A spray nozzle hangs from each rear arm of our drone on a stalk that folds up by hand. This part holds the stalk's pivot on the arm, a carbon tube 35 mm across.

Datum: the tube's axis, 65 mm inboard of the rotor. The motor mount begins 13 mm outboard, and its box passes 24 mm above the axis.

The pivot is level and crosses the tube, on one side. The stalk's hub is 28 mm across and 16 thick, over a 2 mm friction disc. An M6 bolt goes in 9.2 mm, with a spring of 600 N. Two 5 mm stop pins, 9 mm above and below it, sit 9 mm deep.

The stalk ends in a shroud 86 mm across and 23 high, its top 200 mm below the pivot and 50 mm outboard. It folds 113 degrees, inboard and up, and must clear the tube.

Nozzle and stalk weigh about 0.35 kg. Pesticide everywhere. 1,200 a year.

Folded straight back, the shroud would strike the tube, because its radius of 43 mm is more than the stalk's distance from the tube's side. So the pivot's face is turned 9 degrees. Over the 204 mm that the folded shroud lies inboard, this carries it 32 mm further out, and it clears.

The bracket is a split ring, milled from 6061-T6 and anodised, because bare aluminium corrodes where it touches carbon wet with pesticide. It is 43 mm across, which leaves a 4 mm wall and stays under the motor mount's box. At 24 mm long it ends 1 mm short of the mount. One M4 screw draws two ears together over a 1.5 mm slit, so the tube needs no hole. On a plain ear the screw's head, 7.6 mm across, would run 1.4 mm onto the fillet between ear and ring and couldn't sit flat. So the ear with the 4.5 mm hole has a spot face 8.5 mm across, sunk 0.2 mm into its flat so that the cutter cleans the whole seat.

On the other side a block carries the pivot's face, 27.5 mm from the axis. That leaves 10 mm of metal for the M6 bolt's 9.2 mm, so its end stays off the carbon. The face is 30 mm high but only as long as the ring, so the 28 mm friction disc overhangs it by 2 mm at each side. The holes for the stop pins are 0.03 mm under size, for a press fit.

The model, in build123d:

```python
"""Nozzle bracket."""

import math
from build123d import *

NOZZLE_YAW = 9
TUBE_D = 35
PRESS = 0.03
BRACKET_W, BRACKET_D, BRACKET_FACE, BRACKET_EAR, BRACKET_SLIT, BRACKET_BOLT = 24, 43, 27.5, (31, 7), 1.5, 25.5
BRACKET_SPOT = (8.5, 0.2)  # across and deep: the screw's head would else stand on the ear's fillet
STALK_HUB = 28
STOP_R = 9
STOP_D = 5
STOP_PINS = [(0, STOP_R), (0, -STOP_R)]


def rod(start, way, d, length):
    return Solid.make_cylinder(d / 2, length, Plane(start, z_dir=way))


def pin(at, d, z0, z1):
    return rod((*at, z0), (0, 0, z1 - z0), d, abs(z1 - z0))


def block(x0, x1, y0, y1, z0, z1):
    return Solid.make_box(x1 - x0, y1 - y0, z1 - z0, Plane((x0, y0, z0)))


def cut(*solids):
    add(list(solids), mode=Mode.SUBTRACT)


BRACKET_SEAT = Pos(0, -BRACKET_FACE, 0) * Rot(0, 0, NOZZLE_YAW) * Rot(90, 0, 0)  # z points out of the face that the stalk turns on


def bracket_outline():
    """Seen along the tube: y across, z up."""
    with BuildSketch() as ring:
        Circle(BRACKET_D / 2)
        Rectangle(BRACKET_EAR[0], 2 * BRACKET_EAR[1], align=(Align.MIN, Align.CENTER))
        Rectangle(BRACKET_FACE + 3, STALK_HUB + 2, align=(Align.MAX, Align.CENTER))
        fillet([v for v in ring.vertices() if abs(math.hypot(v.X, v.Y) - BRACKET_D / 2) < 0.01 and abs(v.Y) > 1], 4.2)
    return ring.sketch


with BuildPart() as bracket:
    extrude(Plane.YZ * bracket_outline(), amount=BRACKET_W / 2, both=True)
    cut(rod((-BRACKET_W, 0, 0), (1, 0, 0), TUBE_D, 2 * BRACKET_W), BRACKET_SEAT * block(-20, 20, -20, 20, 0, 10))
    cut(block(-BRACKET_W, BRACKET_W, 0, 40, -BRACKET_SLIT / 2, BRACKET_SLIT / 2))
    cut(pin((0, BRACKET_BOLT), 4.5, 0, 20), pin((0, BRACKET_BOLT), 4, 0, -20))
    cut(pin((0, BRACKET_BOLT), BRACKET_SPOT[0], BRACKET_EAR[1] - BRACKET_SPOT[1], 20))
    cut(BRACKET_SEAT * pin((0, 0), 6, -14, 1), *[BRACKET_SEAT * pin(at, STOP_D - PRESS, -16, 1) for at in STOP_PINS])

result = bracket.part
```
